Base of a robot's control box: it holds mains and 24 V parts under a plastic cover. Positions (x, z) are in mm from the column's centre line and the platen's top.

- Column: M6 threads at x ±16, z 128 and 290.
- Cover, inside: x −38.5 to 133.5, z 100.5 to 331.5; corner radii 19.5 bottom left, 43.5 bottom right, 14.5 top right, 10.5 top left; sides lean in 1.5°. M4 side screws 26 mm forward of the plate's back: left z 130, 248; right z 172, 292.
- Board posts: x −27, 79; z 226, 324.
- Valve: M4 at x −8, 48, z 206; silencer with a 13 mm hexagon, through the plate (65, 206).
- Power supply: M3 at x −19.5, 35.5, z 165.
- Rear openings: conduit M32 (100, 275); press socket 28 mm (102, 218), with M3 screws ±15; M16 fittings (108, 176), (72, 178); mains inlet 47.5 × 27.5 (80, 128); grommet 8 mm (116, 150).
- Earth stud M4 (66, 156).
- Plugs push with 50 N.
- 400 a year.

The plate is mostly holes in known places, which a laser cuts in one pass. Steel suits it for two reasons: it ties the metal parts bolted to it to the earth stud, and it takes pressed-in nuts, posts and studs. I choose S235, 2 mm thick, zinc plated.

The outline is 170 × 229 mm, 1 mm inside the cover all round, with corners rounded to follow it.

The farthest plug pushes at x 108, 92 mm beyond the column's screws. Its 50 N makes 4.6 N m. Spread over the plate's height, less two screw holes, that is about 32 MPa, so 2 mm is enough without ribs.

Four tabs, 18 mm wide and 33 mm long, are bent forward to meet the cover's side screws. They lean in by 1.5° like the cover's walls and carry self-clinching M4 nuts. Cut-outs beside each tab keep the bend from tearing the edge. The holes for the pressed fasteners are drilled in a jig, because those need a closer size than the laser's.

CAD program (CadQuery, mm):

```python
"""Back plate, lying flat: x is the brief's x, y is the brief's z, and z runs forward from the plate's back."""

from math import cos, radians, sin, tan
import cadquery as cq

CLEAR = {3: 3.4, 4: 4.5, 5: 5.5, 6: 6.6, 8: 9, 10: 11}  # ISO 273 medium
FOOT_H = 80
RING_T = 16
COLUMN_Z = FOOT_H + RING_T
PAD_ZS = (32, 194)
PAD_SCREW_X = 16
SHEET = 2
BEND_R = 2
CLINCH = {3: (4.2, 6.3, 1.5), 4: (5.4, 7.9, 2)}  # self-clinching nuts: hole, body and height
WALL, DRAFT = 2.5, 1.5
LEAN = tan(radians(DRAFT))
BOX_LEFT = -41
BOX_RIGHT = 136
BOX_BOTTOM = 98
BOX_TOP = 334
BOX_TABS = [(-1, 130), (-1, 248), (1, 172), (1, 292)]  # side and height
BOX_SCREW_DEPTH, BOX_TAB_L = 26, 33
BOX_ELBOW, PRESS_SOCKET, PENDANT_SOCKET = (100, 275), (102, 218), (108, 176)
AIR_INLET, MAINS_INLET, EARTH_STUD, GROMMET = (72, 178), (80, 128), (66, 156), (116, 150)
SWING_VALVE_AT, SUPPLY_AT, BOARD_AT = (20, 206), (8, 165), (26, 275)
EXHAUST_X = 45  # the swing valve blows off through the back plate
BOARD_HOLES = [(x, y) for x in (-53, 53) for y in (-49, 49)]
VALVE_HOLES = (-28, 28)
SUPPLY_HOLES = (-27.5, 27.5)
SOCKET_HOLES = 15


def spread(centre, offsets):
    return [(centre[0] + x, centre[1]) for x in offsets]


def bent_tab(side, x, height):
    """A tab bent forward from the plate, leaning with the box's wall, with its screw hole."""
    lean = radians(DRAFT)
    tip = x - side * BOX_TAB_L * LEAN
    inner = x - side * SHEET * cos(lean) / (1 - sin(lean))
    start = x - side * (root + 1)
    tab = (
        cq.Workplane("XZ", origin=(0, height, 0))
        .polyline([
            (start, 0),
            (x, 0),
            (tip, BOX_TAB_L),
            (tip - side * SHEET * cos(lean), BOX_TAB_L - SHEET * sin(lean)),
            (inner, SHEET),
            (start, SHEET),
        ])
        .close()
        .extrude(9, both=True)
    )
    tab = tab.edges(cq.selectors.NearestToPointSelector((x, height, 0))).fillet(BEND_R + SHEET)
    tab = tab.edges(cq.selectors.NearestToPointSelector((inner, height, SHEET))).fillet(BEND_R)

    wall_x = (BOX_LEFT, BOX_RIGHT)[side > 0] - side * BOX_SCREW_DEPTH * LEAN
    inward = cq.Plane(
        origin=(wall_x, height, BOX_SCREW_DEPTH),
        xDir=(0, 1, 0),
        normal=(-side * cos(lean), 0, -sin(lean)),
    )
    return tab.cut(cq.Workplane(inward).circle(CLINCH[4][0] / 2).extrude(WALL + SHEET + 1))


BACK_SCREWS = [(x, z + COLUMN_Z) for x in (-PAD_SCREW_X, PAD_SCREW_X) for z in PAD_ZS]
STANDOFFS = [(BOARD_AT[0] + x, BOARD_AT[1] + y) for x, y in BOARD_HOLES]
SOCKET_SCREWS = [(PRESS_SOCKET[0] + x, PRESS_SOCKET[1] + y) for x in (-SOCKET_HOLES, SOCKET_HOLES) for y in (-SOCKET_HOLES, SOCKET_HOLES)]

left, right, root = BOX_LEFT + WALL, BOX_RIGHT - WALL, SHEET + BEND_R + 1

plate = cq.Workplane("XY", origin=(left + 1, BOX_BOTTOM + WALL + 1, 0)).box(
    right - left - 2, BOX_TOP - BOX_BOTTOM - 2 * WALL - 2, SHEET, centered=False
)
for corner, radius in (("<X and <Y", 18.5), (">X and <Y", 42.5), (">X and >Y", 13.5), ("<X and >Y", 9.5)):
    plate = plate.edges(f"|Z and {corner}").fillet(radius)

# relief for the tabs
plate = plate.cut(
    cq.Workplane("XY")
    .pushPoints([((left, right)[side > 0], height) for side, height in BOX_TABS])
    .rect(2 * root, 22)
    .extrude(SHEET)
)

# IEC 60320 C14 module
plate = plate.cut(
    cq.Workplane("XY")
    .rect(47.5, 27.5)
    .extrude(SHEET)
    .edges("|Z")
    .fillet(1)
    .translate((*MAINS_INLET, 0))
)

for side, height in BOX_TABS:
    plate = plate.union(bent_tab(side, (left, right)[side > 0], height))

for points, d in (
    (BACK_SCREWS, CLEAR[6]),
    (STANDOFFS, 4.2),
    ([BOX_ELBOW], 32.5),
    ([PRESS_SOCKET], 28),
    (SOCKET_SCREWS, CLINCH[3][0]),
    ([PENDANT_SOCKET], 16.3),
    ([AIR_INLET], 16.3),
    ([EARTH_STUD], 4),
    ([GROMMET], 8),
    (spread(SWING_VALVE_AT, [EXHAUST_X]), 17),
    (spread(SWING_VALVE_AT, VALVE_HOLES), CLEAR[4]),
    (spread(SUPPLY_AT, SUPPLY_HOLES), CLEAR[3]),
):
    plate = plate.cut(cq.Workplane("XY").pushPoints(points).circle(d / 2).extrude(SHEET))

result = plate
```
